Design the driven upper arm of a picking robot, 300 a year, which swings in a vertical plane on a gearbox flange and carries an elbow 500 mm away. The flange is 100 mm across, with eleven M8 threads and, opposite the elbow, an 8 mm dowel hole on an 80 mm circle, and gives up to 1,300 N m; the elbow has two ball bearings, 40 x 62 x 12 mm, in a 52 mm slot, and the flange's face, the gearbox's 140 mm housing and the base plate lie 21, 27 and 33 mm behind the slot's middle. Stop buffers, 65 mm long, strike the arm's edges 88 and 112 mm from the shoulder with up to 47 kN, an 8 mm gauge pin must enter 120 mm out, two M5 screws hold clips for the gripper's hoses and cable on the arm's rear, and 93 N m of twist may turn the elbow by 2 mrad at most.

Twist decides the construction. An arm pocketed from one side and left open would have roughly 10 kN m/rad and turn 9 mrad. So the three rear pockets sit inside a 5 mm deep rebate for a bonded lid, which closes them to a box of about 80 kN m/rad: 1.2 mrad.

It is milled from 6061-T6, 50 mm thick, which leaves 1 mm on each side in the elbow's slot, 2 mm to the gearbox's housing and 8 mm to the base plate. Flange recess, gauge hole and bearing seats are cut in one set-up, since they set length and angle.

The edges taper toward the elbow, but near the shoulder they run as flats, 112 mm apart, out to 154 mm. Both buffers land there on solid metal. The first pocket starts at 172 mm, where a blow causes some 62 MPa at most.

The pockets leave 12 mm side walls, a 7 mm front skin and 16 mm webs, which hold the lid's threads and the clips'. At the elbow 7 mm of metal surrounds the bearings.

The model, in build123d:

```python
"""Drive arm."""

from dataclasses import dataclass
from math import cos, radians, sin
from build123d import *

ARM_LENGTH = 500
LEAD = 0.5  # lead-in chamfer
SEAT_PRESS = 0.02  # off the diameter of an outer ring's seat (N7); it takes up to 0.014 of a C3 bearing's play
DOWEL, DOWEL_PRESS = 8, 0.02  # an m6 dowel, and what its tight hole is under
PITCH = {3: 0.5, 4: 0.7, 5: 0.8, 6: 1.0, 8: 1.25, 10: 1.5, 12: 1.75}
TAP_DRILL = {3: 2.5, 4: 3.3, 5: 4.2, 6: 5, 8: 6.8, 10: 8.5, 12: 10.2}
CLEARANCE = {3: 3.4, 4: 4.5, 5: 5.5, 6: 6.6, 8: 9, 10: 11, 12: 13.5}
COUNTERBORE = {4: 8, 5: 10, 6: 11, 8: 15, 10: 18}
SUNK_HEAD = 2.24  # ISO 10642, times the thread
REAM_STOCK, REAM_RUNOUT = 0.2, 1.5
BIG_BEARING = (40, 47, 62, 12)  # 6908-2RS: bore, inner ring, outside, width
BIG_SHOULDER = 56
OUTPUT_D, OUTPUT_CIRCLE, OUTPUT_PILOT = 100, 80, 50  # ISO 9409-1-80 flange
ARM_THICK = 50
ARM_ROOT_HALF, ARM_TIP_HALF, ARM_EYE_R, ARM_EDGE = 68, 29, 38, 1.5  # the taper is measured at the two axes
ARM_HUB_R = 56  # from the hub, two solid flats run out to the taper and meet the buffers
ARM_RECESS = 4  # takes the reducer's flange
ARM_POCKETS = ((172, 252), (268, 352), (368, 442))  # in the rear face
ARM_WALL, ARM_SKIN, ARM_WEB = 12, 7, 16
LID_THICK, LID_RIM, LID_GAP = 5, 3.5, 0.3  # a bonded and screwed lid closes the pockets to a box, which bears the twist of side loads
ZERO_REACH, ZERO_PIN = 120, 8  # as it stands, a gauge pin passes from the rear through base plate and arm, to zero the encoder
CORNER_R = 11  # of deep pockets and slots
Z = Vector(0, 0, 1)
OUTPUT_Y = ARM_THICK / 2 - ARM_RECESS
ARM_TAPER = (ARM_ROOT_HALF - ARM_TIP_HALF) / ARM_LENGTH
LID_ENDS = (ARM_POCKETS[0][0] - ARM_WEB, ARM_POCKETS[-1][1] + ARM_WEB)


def polar(radius, angle, centre=(0, 0)):
    return (centre[0] + radius * cos(radians(angle)), centre[1] + radius * sin(radians(angle)))


def circle_of(diameter, count, start=0, centre=(0, 0)):
    return [polar(diameter / 2, start + 360 * k / count, centre) for k in range(count)]


def at_z(points, z):
    return [(x, y, z) for x, y in points]


def arm_half(x):
    return ARM_ROOT_HALF - ARM_TAPER * x


@dataclass
class Holes:
    """kind: tap, ream, drill (size is the diameter), counterbore or countersink (size is the screw's). out points out of the mouth."""

    kind: str
    size: float
    points: list
    out: Vector
    depth: float
    through: bool = True

    @property
    def sink(self):
        return self.size + 0.5 if self.kind == "counterbore" else 0

    @property
    def core(self):
        """The drill's diameter."""
        if self.kind in ("tap", "ream"):
            return TAP_DRILL[self.size] if self.kind == "tap" else round(self.size) - REAM_STOCK
        return self.size if self.kind == "drill" else CLEARANCE[self.size]

    @property
    def core_depth(self):
        if self.through or self.kind not in ("tap", "ream"):
            return self.depth
        return self.depth + (3 * PITCH[self.size] if self.kind == "tap" else REAM_RUNOUT)

    def mouths(self, below=0):
        return [Plane(Vector(p) - self.out * below, z_dir=self.out).location for p in self.points]

    def seats(self):
        return self.mouths(self.sink)

    def threads(self):
        return [{"male": False, "d": self.size, "pitch": PITCH[self.size], "from": list(p), "to": list(Vector(p) - self.out * self.depth)} for p in self.points]


def drill(*patterns):
    """Cuts hole patterns in the part that is being built."""
    down = dict(align=(Align.CENTER, Align.CENTER, Align.MAX), mode=Mode.SUBTRACT)
    for holes in patterns:
        with Locations(*holes.mouths()):
            if holes.kind in ("tap", "ream"):
                Cylinder(holes.size / 2, holes.depth, **down)
            if holes.kind not in ("tap", "ream") or not holes.through:
                Cylinder(holes.core / 2, holes.core_depth, **down)
            if holes.kind == "counterbore":
                Cylinder(COUNTERBORE[holes.size] / 2, holes.sink, **down)
            if holes.kind == "countersink":
                rim = SUNK_HEAD * holes.size / 2
                Cone(holes.core / 2, rim, rim - holes.core / 2, **down)


def bore(point, out, diameter, depth, lead=LEAD):
    """Cuts a bore with a lead-in in the part that is being built."""
    down = dict(align=(Align.CENTER, Align.CENTER, Align.MAX), mode=Mode.SUBTRACT)
    with Locations(Plane(point, z_dir=out).location):
        Cylinder(diameter / 2, depth, **down)
        Cone(diameter / 2, diameter / 2 + lead, lead, **down)


def bearing_seats(centre, width, bearing, shoulder):
    """Two seats, one from each face, with a shoulder between them."""
    bore((*centre, width / 2), Z, shoulder, width)
    for out in (Z, -Z):
        bore((*centre, out.Z * width / 2), out, bearing[2] - SEAT_PRESS, bearing[3])


OUTPUT_BOLTS = [p for k, p in enumerate(circle_of(OUTPUT_CIRCLE, 12, 180)) if k]
OUTPUT_DOWEL = [(-OUTPUT_CIRCLE / 2, 0)]
WEBS_X = [LID_ENDS[0] + ARM_WEB / 2, *(end + ARM_WEB / 2 for _, end in ARM_POCKETS)]
LID_BOLTS = [(x, s * round(arm_half(x) - ARM_WALL - 4)) for x in WEBS_X for s in (1, -1)]
ARM_SCREWS = Holes("counterbore", 8, at_z(OUTPUT_BOLTS, ARM_THICK / 2), Z, ARM_THICK - ARM_RECESS)
ARM_DOWEL = Holes("ream", DOWEL - DOWEL_PRESS, at_z(OUTPUT_DOWEL, -OUTPUT_Y), -Z, 12, False)
ARM_ZERO_HOLE = Holes("ream", ZERO_PIN, [(ZERO_REACH, 0, -ARM_THICK / 2)], -Z, ARM_THICK)
ARM_LID_THREADS = Holes("tap", 4, at_z(LID_BOLTS, LID_THICK - ARM_THICK / 2), -Z, 13, False)
ARM_CLIP_THREADS = Holes("tap", 5, [(x, 0, LID_THICK - ARM_THICK / 2) for x in WEBS_X[1:3]], -Z, 10, False)


def arm_outline():
    flat = (ARM_ROOT_HALF - ARM_HUB_R) / ARM_TAPER
    with BuildSketch() as outline:
        with BuildLine():
            Polyline((0, ARM_HUB_R), (flat, ARM_HUB_R), (ARM_LENGTH, ARM_TIP_HALF), (ARM_LENGTH, -ARM_TIP_HALF), (flat, -ARM_HUB_R), (0, -ARM_HUB_R))
            ThreePointArc((0, -ARM_HUB_R), (-ARM_HUB_R, 0), (0, ARM_HUB_R))
        make_face()
        with Locations((ARM_LENGTH, 0)):
            Circle(ARM_EYE_R)
        fillet(outline.vertices().filter_by_position(Axis.X, ARM_LENGTH - ARM_EYE_R, ARM_LENGTH), CORNER_R)
    return outline.sketch


def arm_windows(spans, wall, radius=CORNER_R):
    """Shapes in the arm's rear face that follow its taper."""
    with BuildSketch(Plane.XY.offset(-ARM_THICK / 2)) as windows:
        for start, end in spans:
            a, b = arm_half(start) - wall, arm_half(end) - wall
            Polygon((start, -a), (end, -b), (end, b), (start, a), align=None)
        fillet(windows.vertices(), radius)
    return windows.sketch


def arm_pockets():
    return arm_windows(ARM_POCKETS, ARM_WALL)


def lid_outline(gap=LID_GAP):
    """With no gap, the arm's rebate."""
    return arm_windows([(LID_ENDS[0] + gap, LID_ENDS[1] - gap)], LID_RIM + gap, CORNER_R - gap)


with BuildPart() as arm:
    extrude(arm_outline(), ARM_THICK / 2, both=True)
    chamfer(arm.edges().filter_by(Plane.XY), ARM_EDGE)
    extrude(lid_outline(0), LID_THICK, dir=Z, mode=Mode.SUBTRACT)
    extrude(arm_pockets(), ARM_THICK - ARM_SKIN, dir=Z, mode=Mode.SUBTRACT)
    bore((0, 0, ARM_THICK / 2), Z, OUTPUT_PILOT, ARM_THICK)
    bore((0, 0, -ARM_THICK / 2), -Z, OUTPUT_D, ARM_RECESS)
    bearing_seats((ARM_LENGTH, 0), ARM_THICK, BIG_BEARING, BIG_SHOULDER)
    drill(ARM_SCREWS, ARM_DOWEL, ARM_ZERO_HOLE, ARM_LID_THREADS, ARM_CLIP_THREADS)

result = arm.part
```
